- Carries motor, gears, lead-screw bearing and outer tube of a linear actuator; 50,000 a year.
- Datum: screw axis, cover joint plane; z toward the rod, motor at -x.
- Cover: 75 x 40 mm outline, R20 about x = -35; M4 screws at (9.5, ±15), (-50, 0); 3 mm dowels at (14.5, -9), (-38, 14.5). Its 1 mm gasket needs 20% squeeze.
- Bearing: 22 mm outside, z = 7.5 to 18.5; 1,900 N both ways.
- Motor at (-35, 0): face at z = 7, 0.5 mm gasket, boss 13 x 3 mm, two M3 holes on radius 12.5 at -45° and 135°, tabs in 3.6 mm sleeves on radius 11.5 at -135° and -90°.
- Fixed 3 mm gear pins: (-24.9, 7.3), (-16.0, -5.1).
- Tube from z = 7.7, on a 1.5 mm gasket that needs 20% squeeze: outside R15 with flanks to a 20 mm flat at x = 20, wall 1.5, bore as extruded, 27 mm -0.2/+0.25. Two lips run along the bore: x = 16 to 17.1 from y = -7 to the wall, and x = 10.3 to 12.3 from y = 8.7 to the wall.
- Two 1.5 mm wires pass at (14.9, 6.6), in a grommet for a 4.5 mm hole.
- IP54, -20 to +75 °C.

Gear centres, bearing and motor must stay aligned under 1,900 N, in a shape full of bosses. Die-cast zinc gives that with a 2.5 mm floor and little machining. The bearing bore, motor seat and pin holes are machined from the gear side in one set-up, so their positions agree.

The bearing boss reaches into the tube. A 2.5 mm lip at its end takes pull. A circlip groove, 23 x 1.1 mm, takes push: 1,900 N on 35 mm² is 54 MPa.

Lands 0.8 mm high at the cover screws set the gasket's 20% squeeze, however hard the screws are tightened. The screws' holes run through the base inside the gasket, so thread lock must seal them for IP54.

The tube fits over the boss with 0.25 mm play, because its bore is not machined. An M4 x 8 screw enters a post behind the flat. Its hole opens into the bearing bore, so it is tapped before the bore is finished, and a longer screw would press on the bearing. The post has the same play, with its front at x = 18.25: at 18.5, level with the inside of the flat, a bore 0.1 mm tight on the radius would jam on it. With that room a tight tube can also shift clear of the pads, which have only 0.05 mm. Two posts beside the motor hold M3 clamp screws. Pads on the boss back the tube's wall there, but not closely. The post's screw draws a nominal tube 0.27 mm toward the motor, draft included, and at the clamp screws the pads' own draft adds 0.09 mm, so the wall stands 0.05 + 0.09 + 0.27 x cos 42° = 0.34 mm off the pads. The clamp screws must then bend it that far, so it is still to be tried, with the widest bores too, that they leave no dent at 0.25 N m. The same 0.27 mm brings the tube's lip from x = 16 to 15.73, where the drive nut's cam, with its top at 15.8, would rub on it. The nut's designer is asked to lower the cam by 0.25 mm. A collar 3 mm high runs along the tube's foot on both flanks.

CAD program (FreeCAD, mm):

```python
"""Gearbox base. z = 0 is the cover joint plane, but the levels listed below count from the cover's rear face, 16 mm behind it; in_base() converts them."""

import math
import FreeCAD as App
import Part
from FreeCAD import Vector

BOX_W = 40
BOX_NOSE = 20
BOX_CHAMFER = 8.5
MOTOR_X = -35
BOX_WALL = 2
COVER_H = 16
SEAM = 0.8
BASE_FLOOR = 20
BASE_FACE = 22.5
BASE_DRAFT = 2
COVER_SCREWS = [(9.5, 15), (9.5, -15), (-50, 0)]
SCREW_BOSS_R = 3.5
DOWELS = [(14.5, -9), (-38, 14.5)]
DOWEL_BOSS_R = 3
PIN_PRESS = 2.98
PIN_HOLE_END = 21.3
PIN_BOSS_R = 3
SPINE_TOP = 17  # rib and ring in the base
WIRE_RIB_OFF, WIRE_RIB_W, WIRE_WAY_END = 12.9, 1.8, -21  # two ribs keep the wires along the wall
GASKET_W = 2.2
TUBE_R, TUBE_FLAT_W = 15, 20
TUBE_WALL = 1.5
TUBE_SEAM = 1.2
TUBE_START = BASE_FACE + TUBE_SEAM
FLANK = math.asin(TUBE_R / math.hypot(BOX_NOSE, TUBE_FLAT_W / 2)) - math.atan2(TUBE_FLAT_W / 2, BOX_NOSE)
BORE_R, BORE_FLAT = TUBE_R - TUBE_WALL, BOX_NOSE - TUBE_WALL
LIP_X, LIP_T, LIP_Y = 16, 1.1, -7  # a lip in the tube's bore
KEY_X, KEY_T, KEY_Y = 10.3, 2, 8.7  # the tube's second lip
TUBE_LANDS = [(LIP_X + LIP_T / 2, LIP_Y - 0.9), (KEY_X + KEY_T / 2, KEY_Y + 0.9)]  # on the base; the tube's lips seat on them, which squeezes the tube's gasket 20%
TUBE_PLAY = 0.25  # to the base's boss, tube-screw post and collar, for a bore that is left as extruded
PAD_R, PAD_PLAY = 6, 0.05  # a pad on the boss backs the tube's wall under each clamp screw
COLLAR_W, COLLAR_H, POST_BLEND = 2.8, 3, 4.5
POST_ANGLES, POST_W, POST_R, POST_TOP = (138, -138), 7, 20.5, 31.5  # in the gap beside the motor
CLAMP_SCREW_Z = 27.5
TUBE_SCREW_Z = 28.5
TUBE_POST_W = 7.6
BEARING_OD = 22
BEARING_W = 11
BEARING_Z = 23.5
BEARING_LIP_D, BEARING_BOSS_TOP = 18.5, BEARING_Z + BEARING_W + 2.5
BORE_CLIP_GROOVE = 23
BORE_CLIP_SLOT = 1.1
SHOULDER_Z = BEARING_Z + BEARING_W
STAGE_1, STAGE_2, STAGE_3 = (0.5, 11, 39), (0.6, 12, 39), (0.7, 11, 37)
FIRST_GEAR_ANGLE = 36  # about the motor's axis
MOTOR_BOSS_D = 13
MOTOR_SEAT_D = 13.05
MOTOR_SCREW_R, MOTOR_SCREW_ANGLES = 12.5, (-45, 135)
MOTOR_TAB_R = 11.5
MOTOR_TAB_ANGLES = (-135, -90)
MOTOR_TAB_HOLE = 4
WIRE_HOLE_D = 4.5
WIRE_HOLE_AT = (14.9, 6.6)
ORIGIN, Z_AXIS = Vector(0, 0, 0), Vector(0, 0, 1)


def polar(r, angle, x=0, y=0):
    return x + r * math.cos(math.radians(angle)), y + r * math.sin(math.radians(angle))


def slope(angle):
    return math.tan(math.radians(angle))


def centre_distance(stage):
    return stage[0] * (stage[1] + stage[2]) / 2


def second_gear_place():
    """Where the second stepped gear meshes with both the first one and the output gear."""
    a, b, c = centre_distance(STAGE_3), math.hypot(*FIRST_GEAR), centre_distance(STAGE_2)
    return polar(a, math.degrees(math.atan2(FIRST_GEAR[1], FIRST_GEAR[0]) + math.acos((a * a + b * b - c * c) / (2 * a * b))))


MOTOR_AT = (MOTOR_X, 0)
FIRST_GEAR = polar(centre_distance(STAGE_1), FIRST_GEAR_ANGLE, MOTOR_X)
SECOND_GEAR = second_gear_place()
GEAR_PINS = [FIRST_GEAR, SECOND_GEAR]
MOTOR_SCREWS = [polar(MOTOR_SCREW_R, a, MOTOR_X) for a in MOTOR_SCREW_ANGLES]
MOTOR_TABS = [polar(MOTOR_TAB_R, a, MOTOR_X) for a in MOTOR_TAB_ANGLES]


def closed_by_arc(points, middle):
    """A polyline whose ends are joined by an arc through the middle point."""
    points = [Vector(*p, 0) for p in points]
    arc = Part.Arc(points[-1], Vector(*middle, 0), points[0]).toShape()
    return Part.Wire([*Part.makePolygon(points).Edges, arc])


def rounded(arcs, inset=0):
    """A closed outline of arcs (x, y, radius, from, to) and the lines between them. Clockwise arcs are inner corners."""
    points = []
    for x, y, r, a, b in arcs:
        r += inset if b < a else -inset
        points.append([Vector(*polar(r, angle, x, y), 0) for angle in (a, (a + b) / 2, b)])
    edges = []
    for i, (start, middle, end) in enumerate(points):
        before = points[i - 1][2]
        if before.distanceToPoint(start) > 1e-5:
            edges.append(Part.LineSegment(before, start).toShape())
        edges.append(Part.Arc(start, middle, end).toShape())
    return Part.Wire(edges)


def mirrored(arcs):
    """The same arcs on the other side of the x axis."""
    return [(x, -y, r, -b, -a) for x, y, r, a, b in reversed(arcs)]


def box_outline(inset=0):
    """The gearbox: round at the motor, chamfered at the tube."""
    half, nose = BOX_W / 2 - inset, BOX_NOSE - inset
    cut = BOX_CHAMFER - inset * (2 - math.sqrt(2))
    points = [(MOTOR_X, -half), (nose - cut, -half), (nose, cut - half), (nose, half - cut), (nose - cut, half), (MOTOR_X, half)]
    return closed_by_arc(points, (MOTOR_X - half, 0))


def tube_outline(r, flat):
    """The tube's family of sections: a radius, two tangent flanks and a flat."""
    x, y, corner = r * math.sin(FLANK), r * math.cos(FLANK), (r - flat * math.sin(FLANK)) / math.cos(FLANK)
    return closed_by_arc([(x, -y), (flat, -corner), (flat, corner), (x, y)], (-r, 0))


def corners(slab):
    """The upright edges at which a slab's outline is not smooth."""
    outline = [e for e in slab.Edges if e.CenterOfMass.z < 0.01]
    ends = [(e.valueAt(t), e.tangentAt(t)) for e in outline for t in (e.FirstParameter, e.LastParameter)]
    sharp = []
    for edge in slab.Edges:
        if edge.BoundBox.ZLength < 0.5:
            continue
        foot = [v.Point for v in edge.Vertexes if v.Z < 0.5][0]
        ways = [w for p, w in ends if p.distanceToPoint(foot) < 1e-4]
        if len(ways) == 2 and ways[0].cross(ways[1]).Length > 0.02:
            sharp.append(edge)
    return sharp


def bar(a, b, width):
    """A round-ended strip between two points, for ribs and webs."""
    angle = math.degrees(math.atan2(b[1] - a[1], b[0] - a[0]))
    return rounded([(*a, width / 2, angle + 90, angle + 270), (*b, width / 2, angle - 90, angle + 90)])


def room_outline(inset=0):
    """The gear chamber at the seam, with the screw and dowel bosses tied to its wall."""
    ties = [*zip(COVER_SCREWS, (68, -68, 180), [SCREW_BOSS_R] * 3), *zip(DOWELS, (-10, 90), [DOWEL_BOSS_R] * 2)]
    solid = [bar((x, y), polar(6, angle, x, y), 2 * (r + inset)) for (x, y), angle, r in ties]
    web = [COVER_SCREWS[1], (BOX_NOSE + 5, -BOX_W / 2 - 5), DOWELS[0], COVER_SCREWS[1]]
    solid.append(Part.makePolygon([Vector(*p, 0) for p in web]))
    solid.append(bar(COVER_SCREWS[1], DOWELS[0], 5 + 2 * inset))
    slab = Part.Face(box_outline(BOX_WALL + inset)).extrude(Z_AXIS)
    slab = slab.cut([Part.Face(wire).extrude(Z_AXIS) for wire in solid]).removeSplitter().Solids[0]
    slab = slab.makeFillet(0.8 - inset, corners(slab))
    return [f for f in slab.Faces if f.CenterOfMass.z < 0.01][0].OuterWire


def collar_outline(inset=0):
    """Round the tube, with an ear at each of the two cover screws beside it."""
    r, ear = TUBE_R + COLLAR_W, 4.2
    x, y = COVER_SCREWS[0]
    flank = 90 - math.degrees(FLANK)
    spread = math.degrees(math.acos((r - x * math.sin(FLANK) - y * math.cos(FLANK)) / ear))
    half = [
        (*polar(ear, flank - spread, x, y), 0, flank + 180, flank - spread + 180),
        (x, y, ear, flank - spread, flank + spread),
        (*polar(ear, flank + spread, x, y), 0, flank + spread + 180, flank + 180),
    ]
    nose = (BOX_NOSE, 0, r - BOX_NOSE * math.sin(FLANK), -flank, flank)
    return rounded([nose, *half, (0, 0, r, flank, 360 - flank), *mirrored(half)], max(inset, 0.002))  # the inner corners need some radius


def spigot_outline(inset=0):
    """Bearing boss and the post for the tube screw, with the two pads."""
    r, side, nose = BORE_R - TUBE_PLAY, TUBE_POST_W / 2, BORE_FLAT - TUBE_PLAY
    blend = math.degrees(math.asin((side + 0.8) / (r + 0.8)))
    pad, at = BORE_R - PAD_PLAY - PAD_R, POST_ANGLES[0]
    a = math.degrees(math.acos((pad ** 2 + r ** 2 - PAD_R ** 2) / (2 * pad * r)))
    b = math.degrees(math.acos((r ** 2 - pad ** 2 - PAD_R ** 2) / (2 * pad * PAD_R)))
    half = [
        (nose - 0.8, side - 0.8, 0.8, 0, 90),
        (*polar(r + 0.8, blend), 0.8, 270, 180 + blend),
        (0, 0, r, blend, at - a),
        (*polar(r, at - a), 0, at - a + 180, at - b + 180),
        (*polar(pad, at), PAD_R, at - b, at + b),
        (*polar(r, at + a), 0, at + b + 180, at + a + 180),
    ]
    return rounded([*half, (0, 0, r, at + a, 360 - at - a), *mirrored(half)], max(inset, 0.002))  # the inner corners need some radius


def post_outline(inset=0):
    """A clamp post, on the x axis."""
    near, far, side = POST_R - 8 + 0.8, POST_R - 0.8, POST_W / 2 - 0.8
    return rounded([(far, -side, 0.8, -90, 0), (far, side, 0.8, 0, 90), (near, side, 0.8, 90, 180), (near, -side, 0.8, 180, 270)], inset)


def drafted(outline, start, end, angle, edge=0):
    """A block that stands on the outline at the level start and narrows toward the level end, where its edge may be rounded. outline(inset) gives the wire."""
    wide = outline(0).translated(Vector(0, 0, start))
    narrow = outline(abs(end - start) * slope(angle)).translated(Vector(0, 0, end))
    block = Part.makeLoft([wide, narrow], True, True)
    if edge:
        block = block.makeFillet(edge, [e for e in block.Edges if abs(e.CenterOfMass.z - end) < 0.01])
    return block


def lead_in(d, x, y, z, size=0.3):
    """The chamfer at the mouth of a bore that runs upward."""
    return Part.makeCone(d / 2 + size, d / 2 - 0.1, size + 0.1, Vector(x, y, z))


def in_base(z):
    """The base's own z = 0 is the plane on which the cover seats."""
    return z - COVER_H


def post_blend():
    """The collar sweeps up to the side of a clamp post."""
    face, top, height = in_base(BASE_FACE), in_base(BASE_FACE) + COLLAR_H, POST_TOP - BASE_FACE
    side = height * slope(1.5) - POST_W / 2
    low, high = Vector(0, side - POST_BLEND, top), Vector(0, side, top + POST_BLEND)
    sagitta = POST_BLEND * (1.2 - math.sqrt(1.2 ** 2 - 0.5))
    middle = (low + high) * 0.5 + Vector(0, 1, -1) * (sagitta / math.sqrt(2))
    lines = Part.makePolygon([high, Vector(0, 0, top + POST_BLEND), Vector(0, 0, top), low])
    profile = Part.Wire([*lines.Edges, Part.Arc(low, middle, high).toShape()])
    blend = Part.Face(profile).extrude(Vector(POST_R, 0, 0)).rotated(ORIGIN, Z_AXIS, POST_ANGLES[0])
    return blend.common(Part.makeCone(TUBE_R + COLLAR_W, TUBE_R + COLLAR_W - height * slope(3), height, Vector(0, 0, face)))


def collar_and_posts():
    """Collar and the two clamp posts outside the tube."""
    face, top, post_top = in_base(BASE_FACE), in_base(BASE_FACE) + COLLAR_H, in_base(POST_TOP)
    narrower = (face - SEAM) * slope(BASE_DRAFT)
    collar = drafted(collar_outline, face, top, 3)
    collar = collar.common(drafted(lambda inset: box_outline(narrower + 0.05 + inset), face, top, 3))
    gap = [(0, 0), polar(40, POST_ANGLES[0]), (-40, 0), polar(40, POST_ANGLES[1]), (0, 0)]
    collar = collar.cut(Part.Face(Part.makePolygon([Vector(*p, face) for p in gap])).extrude(Vector(0, 0, COLLAR_H)))
    blend = post_blend()
    post = drafted(post_outline, face, post_top, 1.5)
    posts = [post.rotated(ORIGIN, Z_AXIS, angle) for angle in POST_ANGLES]
    collar = collar.fuse([blend, blend.mirror(ORIGIN, Vector(0, 1, 0)), *posts]).removeSplitter()
    room = [tube_outline(TUBE_R + play, BOX_NOSE + 3) for play in (TUBE_PLAY, TUBE_PLAY + 0.25)]
    collar = collar.cut(Part.makeLoft([room[0].translated(Vector(0, 0, face)), room[1].translated(Vector(0, 0, post_top))], True, True))
    for x, y in COVER_SCREWS[:2]:
        collar = collar.cut(Part.makeCone(2.4, 2.7, COLLAR_H, Vector(x, y, face)))  # room for the cover screws' tips
    return collar.removeSplitter()


def base_casting():
    rim, floor, face = SEAM, in_base(BASE_FLOOR), in_base(BASE_FACE)
    base = drafted(box_outline, rim, face, BASE_DRAFT)
    base = base.cut(drafted(room_outline, rim, floor, 5, 0.4))

    inside = drafted(lambda inset: box_outline(GASKET_W + 0.1 + inset), rim, 0, 5)
    land_r = SCREW_BOSS_R - 0.05
    lands = [Part.makeCone(land_r - rim * slope(5), land_r, rim, Vector(x, y, 0)).common(inside) for x, y in COVER_SCREWS]  # they set the gasket's squeeze
    base = base.fuse(lands).removeSplitter()

    # ring round the motor's boss
    inner = [Part.makeCone(MOTOR_BOSS_D / 2 + 2.2, MOTOR_BOSS_D / 2 + 2.45, BASE_FLOOR - SPINE_TOP, Vector(*MOTOR_AT, in_base(SPINE_TOP)))]
    inner.append(drafted(lambda inset: bar(*GEAR_PINS, 2 - 2 * inset), floor, in_base(SPINE_TOP), 5, 0.4))  # rib
    for ends in (((WIRE_RIB_OFF, 0), (WIRE_RIB_OFF, 3)), ((WIRE_WAY_END, -WIRE_RIB_OFF), (0, -WIRE_RIB_OFF))):
        inner.append(drafted(lambda inset: bar(*ends, WIRE_RIB_W - 2 * inset), floor, rim, 5, 0.4))
    for x, y in GEAR_PINS:
        inner.append(Part.makeCone(PIN_BOSS_R + 0.2, PIN_BOSS_R + 0.55, floor, Vector(x, y, 0)))
    for shape in inner:
        base = base.fuse(shape)
    base = base.removeSplitter()

    base = base.fuse(collar_and_posts())
    base = base.fuse(drafted(spigot_outline, face, in_base(BEARING_BOSS_TOP), 1))  # bearing boss and the post for the tube screw
    for land in TUBE_LANDS:
        base = base.fuse(drafted(lambda inset: bar(land, (BORE_R / 2, 0), 2.2 - 2 * inset), face, in_base(TUBE_START), 5))
    base = base.removeSplitter()

    seat, top = in_base(SHOULDER_Z) - 0.3, in_base(BEARING_BOSS_TOP)
    base = base.cut(Part.makeCone(BEARING_OD / 2 - 0.25, BEARING_OD / 2 - 0.75, seat - floor, Vector(0, 0, floor)))
    base = base.cut(Part.makeCone(BEARING_LIP_D / 2 + 0.1, BEARING_LIP_D / 2 - 0.1, top - seat, Vector(0, 0, seat)))
    base = base.cut(Part.makeCone(MOTOR_BOSS_D / 2 - 0.2, MOTOR_BOSS_D / 2 - 0.6, BASE_FACE - SPINE_TOP, Vector(*MOTOR_AT, in_base(SPINE_TOP))))
    for places, d in (([WIRE_HOLE_AT], WIRE_HOLE_D), (MOTOR_TABS, MOTOR_TAB_HOLE), (MOTOR_SCREWS, 3.5)):
        for x, y in places:
            base = base.cut(Part.makeCone(d / 2 + 0.15, d / 2 - 0.05, face - floor, Vector(x, y, floor)))
    return base.removeSplitter()


floor = in_base(BASE_FLOOR)
base = base_casting()
cuts = [
    Part.makeCylinder(BEARING_OD / 2, SHOULDER_Z - BASE_FLOOR, Vector(0, 0, floor)),
    lead_in(BEARING_OD, 0, 0, floor, 0.4),
    Part.makeCylinder(BORE_CLIP_GROOVE / 2, BORE_CLIP_SLOT, Vector(0, 0, in_base(BEARING_Z) - BORE_CLIP_SLOT)),
    Part.makeCylinder(MOTOR_SEAT_D / 2, in_base(BASE_FACE), Vector(*MOTOR_AT, 0)),
]
for places, mouth in ((GEAR_PINS, 0), (DOWELS, SEAM)):
    for x, y in places:
        cuts.append(Part.makeCylinder(PIN_PRESS / 2, in_base(PIN_HOLE_END), Vector(x, y, 0)))
        cuts.append(lead_in(PIN_PRESS, x, y, mouth))
for x, y in COVER_SCREWS:
    cuts.append(Part.makeCylinder(4 / 2, in_base(BASE_FACE), Vector(x, y, 0)))  # M4
cuts.append(Part.makeCylinder(4 / 2, BOX_NOSE / 2, Vector(BOX_NOSE, 0, in_base(TUBE_SCREW_Z)), Vector(-1, 0, 0)))  # M4
for a in POST_ANGLES:
    cuts.append(Part.makeCylinder(3 / 2, POST_R - TUBE_R, Vector(*polar(POST_R, a), in_base(CLAMP_SCREW_Z)), Vector(*polar(-1, a), 0)))  # M3
for shape in cuts:
    base = base.cut(shape)

result = base.removeSplitter()
Part.show(result)
```
